A spraying drone's tubular legs leave its plastic frame at a slant. Needed: the fitting between leg and frame, for two diagonally opposite corners. Origin: where the leg's axis meets the frame's level seat.

- Leg: 20 mm tube, running down from the origin and leaning 10° outward (+x) and 10° toward the aircraft's end (+y, with z up), which together put it 14° off vertical. Its end lies 9 from the origin along the axis.
- Leg bolt: M4, 36 from the origin, square to the plane that holds the leg and the fore-and-aft skid.
- Frame: M5 threaded inserts at 26 fore and aft of the origin, entered from below.
- Hard landing: 466 N upward with up to 15 N m of bending.
- The gear must come off for repair.
- Outdoors, fertiliser and hosing; 16,000 a year.

The slant is the difficulty: a square-cut tube has to meet a level seat. Machining that from solid wastes metal, so I cast it in A380 and let the die hold the angle. The bores are finished by drilling.

The sleeve reaches 52 from the seat along the leg and holds the tube for 43 mm. At its lower end it is 27.5 across round a 20.1 bore, a wall of 3.7. On that ring's 1,460 mm³, 15 N m gives about 10 MPa. The bore's floor takes the tube's end, so the leg bolt carries none of the push. Its 4.2 cross hole does weaken the sleeve in bending: it leaves about 1,240 mm³, on which the full 15 N m gives 12 MPa, and up to three times that, 36 MPa, at the hole's edge. A380 yields at about 160.

The flange is 34 wide, 70 long and 7 thick, cut at the frame's angle. Its two 5.5 holes run square to the seat, so the screws pull straight. The flange spreads the push over the plastic.

Above the tube a 16 mm recess takes out metal that would cool late. One side is cut flat as a land for the gate.

The model, in CadQuery:

```python
"""Right hand leg socket.

The origin is the brief's, but z runs up along the leg, x toward the aircraft's end and y inboard.
"""

from math import radians, tan
import cadquery as cq

CROSS_HOLE = 4.2
LEG_D = 20
SPLAY = 10
LEG_SEAT, LEG_BOLT, SOCKET_D, SOCKET_LENGTH, SOCKET_FLANGE, SOCKET_SCREW = 9, 36, 28, 52, 7, 26
CLEAR = {3: 3.4, 4: 4.5, 5: 5.5}
UP = cq.Vector(0, 0, 1)
DOWN = cq.Vector(0, 0, -1)
ALONG_Y = cq.Vector(0, 1, 0)
BOTH = (-1, 1)


def cone(z, d, length, draft):
    """A round boss up from the height z; draft narrows it on its way."""
    top = d / 2 - length * tan(radians(draft))
    return cq.Workplane(obj=cq.Solid.makeCone(d / 2, top, length, cq.Vector(0, 0, z), UP))


def socket_seat(hand):
    """The frame's seat, seen from the leg's axis."""
    lean = tan(radians(SPLAY))
    axis = cq.Vector(-hand * lean, -lean, 1).normalized()
    leg = cq.Plane(origin=(0, 0, 0), xDir=ALONG_Y - axis * axis.dot(ALONG_Y), normal=axis)
    return cq.Plane(
        origin=(0, 0, 0),
        xDir=leg.toLocalCoords(cq.Vector(-1, 0, 0)),
        normal=leg.toLocalCoords(DOWN),
    )


def socket_casting(hand):
    seat = socket_seat(hand)
    flange = (
        cq.Workplane(seat)
        .placeSketch(cq.Sketch().rect(34, 2 * SOCKET_SCREW + 18).vertices().fillet(12))
        .extrude(SOCKET_FLANGE, taper=16)
    )
    above_seat = cq.Workplane(seat).rect(100, 100).extrude(-30)
    beyond_land = cq.Workplane("XZ", origin=(0, hand * 16.5, 0)).rect(200, 200).extrude(-hand * 20)
    return (
        cone(-SOCKET_LENGTH, SOCKET_D - 0.5, SOCKET_LENGTH + 6, -0.9)
        .cut(above_seat)
        .union(flange)
        .cut(beyond_land)  # land for the gate
    )


hand = 1

leg_bore = cq.Workplane("XY", origin=(0, 0, -LEG_SEAT)).circle((LEG_D + 0.1) / 2).extrude(-SOCKET_LENGTH)
cross_hole = cq.Workplane("XZ", origin=(0, 0, -LEG_BOLT)).circle(CROSS_HOLE / 2).extrude(40, both=True)
screw_holes = (
    cq.Workplane(socket_seat(hand))
    .pushPoints([(0, k * SOCKET_SCREW) for k in BOTH])
    .circle(CLEAR[5] / 2)
    .extrude(SOCKET_FLANGE + 1)
)

result = (
    socket_casting(hand)
    .cut(leg_bore)
    .cut(cone(-LEG_SEAT, LEG_D + 0.1, 2, 59))
    .cut(cone(-LEG_SEAT, 16, 14, -2))
    .cut(cross_hole)
    .cut(screw_holes)
)
```
